Suction air leaves a removable dust box through a port and enters a fixed duct. The joint between them must seal each time the box is pushed home, and we need a seal for it: 50,000 a year.

All sizes are from the port's centre. The port is 26 wide and 8 high, with 2 mm corners, in a nearly upright flat wall. The duct's mouth faces it squarely: opening 32 × 10.4, rim about 36 × 14 outside. With the box latched, the faces stand 2.0 to 2.15 mm apart. The box arrives straight on, by hand, against a light latch. The seal stays on the duct and passes through a 39 mm wide gap in a wall.

Suction is 3,000 Pa at most, with fine dust. The box comes out perhaps once a day.

Soft foam, cut from the roll, suits a joint that closes face to face with a gap that varies. The box must latch with a light push, which a solid rubber seal could prevent.

The sheet is 3 mm thick and is squeezed to about 2.1 mm, by 30 %. That takes up the wall's slight lean and some tolerance. The opening copies the port, 26 × 8 mm with 2 mm corners, so the foam doesn't narrow the air's way.

Outside it measures 36 × 14.2 mm. This covers the duct's rim, where it is bonded, and leaves 1.5 mm to each side of the gap in the wall. The band is 5 mm wide at the ends and 3.1 mm above and below. Only its outer 2 mm at the ends, and about 1.8 mm above and below, lies on the rim and is bonded and squeezed there; the rest stands free over the duct's larger mouth. It is a flat shape with one hole, so a simple steel-rule die makes it in one stroke.

The model, in FreeCAD:

```python
"""Port gasket."""

import FreeCAD as App
import Part
from FreeCAD import Vector

PORT_W = 26
PORT_H = 8


def rounded_box(width, height, depth, radius):
    """Makes a box centred on the Z axis, standing on XY, with rounded upright edges."""
    box = Part.makeBox(width, height, depth, Vector(-width / 2, -height / 2, 0))
    upright = [e for e in box.Edges if e.BoundBox.ZLength > depth / 2]
    return box.makeFillet(radius, upright)


gasket = rounded_box(PORT_W + 10, PORT_H + 6.2, 3, 2)
gasket = gasket.cut(rounded_box(PORT_W, PORT_H, 3, 2))

result = gasket
Part.show(result)
```
